One long wall of a 305 x 254 x 127 mm braking resistor box must admit cooling air to three hot coils and take two 1/2 in conduits (22.2 mm holes), closed until needed. Take x from mid-length, z from the base. The coils' supports span x = -116 to 72, with axes at z = 51; the wiring bay spans x = 103 to 150. Rivets of 4 mm join the wall to the floor at (-136, 9) and (95, 9), and to a partition at (95, 28) and (95, 100). The cover's 4.8 mm tapping screws enter at (±114, 116.5), and its flat underside is at z = 125.8. End plates lie against x = ±151.3, each held to this wall by two such screws 9 mm in from the wall's outer face, at z = 17.5 and 97. No opening may admit a 12 mm finger. Yearly need: 1,500.

Air, wiring and fastening each get their own zone of one folded sheet. It is 1.2 mm galvanised steel, punched on a turret, because the slots and knockouts suit standard tools, then bent twice.

The ends turn in by 16.5 mm, which gives the end plates a face to lie on and their screws metal to cut into. Pilot holes are 3.8 mm for the 4.8 mm screws; rivet holes are 4.1 mm. The wall stops at z = 125.2, just under the cover.

Three banks of seven slots, 61 x 6 mm, centre on the coils at x = -22. They open 21 x 61 x 6 = 77 cm², and 6 mm keeps a finger out. The rows run from z = 29 to 107, beside and above the coils.

Two knockouts sit at x = 124.5, near the middle of the bay, 56 mm apart in height. Each slug is cut through and pushed in, and hangs on two 1.5 mm tabs that twist off.

The part in build123d (millimetres):

```python
"""Front side. Its outer face lies on y = 0."""

from build123d import *

LENGTH, WIDTH, HEIGHT = 305, 254, 127
T, BEND_R, CORNER_R = 1.2, 1.2, 2.5
IN_X = LENGTH / 2 - T
IN_Z = HEIGHT - T
FLANGE, SIDE_H = 16.5, IN_Z - BEND_R / 2  # the sides end under the cover's bends
END_SCREW_Y, END_SCREW_Z = 118, (17.5, 97)
COVER_SCREW_X, COVER_SCREW_Z = 114, 116.5
PILOT_D = 3.8
RIVET_HOLE = 4.1
KNOCKOUT_D = 22.2  # for 1/2 in conduit, NEMA 250
KNOCKOUT_H, KNOCKOUT_CUT, KNOCKOUT_TAB = 0.95, 0.1, 1.5  # the slug is cut through and pushed in; it twists out of two tabs
KNOCKOUT_X, RIVET_X, RIM_RIVET_Z = 124.5, 95, 9
KNOCKOUTS = [(KNOCKOUT_X, 35.5), (KNOCKOUT_X, 91.5)]
BOTTOM_RIVETS = [(-136, RIM_RIVET_Z), (RIVET_X, RIM_RIVET_Z)]
PARTITION_RIVETS = [(RIVET_X, 28), (RIVET_X, 100)]
SIDE_HOLES = {RIVET_HOLE: BOTTOM_RIVETS + PARTITION_RIVETS, PILOT_D: [(s * COVER_SCREW_X, COVER_SCREW_Z) for s in (-1, 1)]}
BANK_X, BANKS, BANK_PITCH = -22, 3, 67
SLOT_L, SLOT_W = 61, 6
SIDE_SLOTS, SIDE_SLOT_PITCH, SIDE_SLOT_Z = 7, 12, 68
DOWN = (Align.CENTER, Align.CENTER, Align.MAX)


def bent(*points, t=T, r=BEND_R):
    """Section of bent sheet, from the corners of its middle line."""
    with BuildSketch() as section:
        with BuildLine():
            FilletPolyline(*points, radius=r + t / 2)
        trace(line_width=t)
    return section.sketch


def channel(width, back, tips):
    """U section: outside width, and the levels of its back and of its tips."""
    u, v = (width - T) / 2, back + (T / 2 if tips > back else -T / 2)
    return bent((-u, tips), (-u, v), (u, v), (u, tips))


def punched(holes):
    with BuildSketch() as sketch:
        for d, places in holes.items():
            with Locations(*places):
                Circle(d / 2)
    return sketch.sketch


with BuildPart() as side:
    with BuildSketch():
        add(channel(2 * IN_X, 0, FLANGE))
    extrude(amount=SIDE_H)
    fillet(side.edges().filter_by(Axis.X).group_by(Axis.Y)[-1], CORNER_R)
    with BuildSketch(Plane.XZ):
        add(punched({**SIDE_HOLES, KNOCKOUT_D: KNOCKOUTS}))
        with Locations((BANK_X, SIDE_SLOT_Z)), GridLocations(BANK_PITCH, SIDE_SLOT_PITCH, BANKS, SIDE_SLOTS):
            Rectangle(SLOT_L, SLOT_W)
    extrude(amount=-T, mode=Mode.SUBTRACT)
    with Locations(*[Plane.XZ * Pos(x, z) for x, z in KNOCKOUTS]):
        with Locations((0, 0, -KNOCKOUT_H)):
            Cylinder(KNOCKOUT_D / 2 - KNOCKOUT_CUT, T, align=DOWN)
        with PolarLocations((KNOCKOUT_D - KNOCKOUT_CUT) / 2, 2):
            Box(T / 3, KNOCKOUT_TAB, T + KNOCKOUT_H, align=DOWN)
    with Locations(*[Plane.YZ * Pos(WIDTH / 2 - END_SCREW_Y, z) for z in END_SCREW_Z]):
        Hole(PILOT_D / 2)

result = side.part
```
